A rubber seal closes each side of a ball bearing, and rubber alone would bulge when someone pumps in grease. Design the stiffener that goes inside it.

All radii are from the shaft axis. The seal rests against a shoulder of the outer ring that runs from radius 36.6 to 37.9. Its rubber rim is squeezed through a mouth of 37.5 and springs into a groove of 37.9. At the inner edge, a flexible lip must reach a turning ring of radius 28.5. Leave rubber at both edges for this. The whole seal is 1.6 mm thick, and the cage turns 0.5 mm behind it.

Grease pressure reaches about 0.3 bar. The rubber has to bond to the part for good. Quantity: 100,000 a year.

A flat ring does the job, so I blank and pierce it from DC01 strip in one stroke of a compound die, phosphate it and coat it with a bonding agent, which grips the rubber as it is moulded on and cured. Phosphate alone would not hold it for good.

The outside radius is 36.8. That overlaps the steel shoulder by 0.2, so the ring backs onto metal, and it leaves 0.7 mm to the mouth for rubber that has to squeeze through. The inside radius is 30.5, 2 mm from the turning ring, which gives the lip room to bend.

At 0.3 bar the grease pushes on this ring with 0.03 × π × (36.8² − 30.5²) = 40 N. I choose 0.8 mm of thickness to keep it from dishing, half of the seal's 1.6, and the other half is left for rubber.

The part in build123d (millimetres):

```python
"""Seal frame."""

from build123d import *

frame_t, frame_in, frame_out = 0.8, 30.5, 36.8  # stiff enough not to dish under the grease gun

with BuildPart() as frame:
    with BuildSketch():
        Circle(frame_out)
        Circle(frame_in, mode=Mode.SUBTRACT)
    extrude(amount=frame_t)

result = frame.part
```
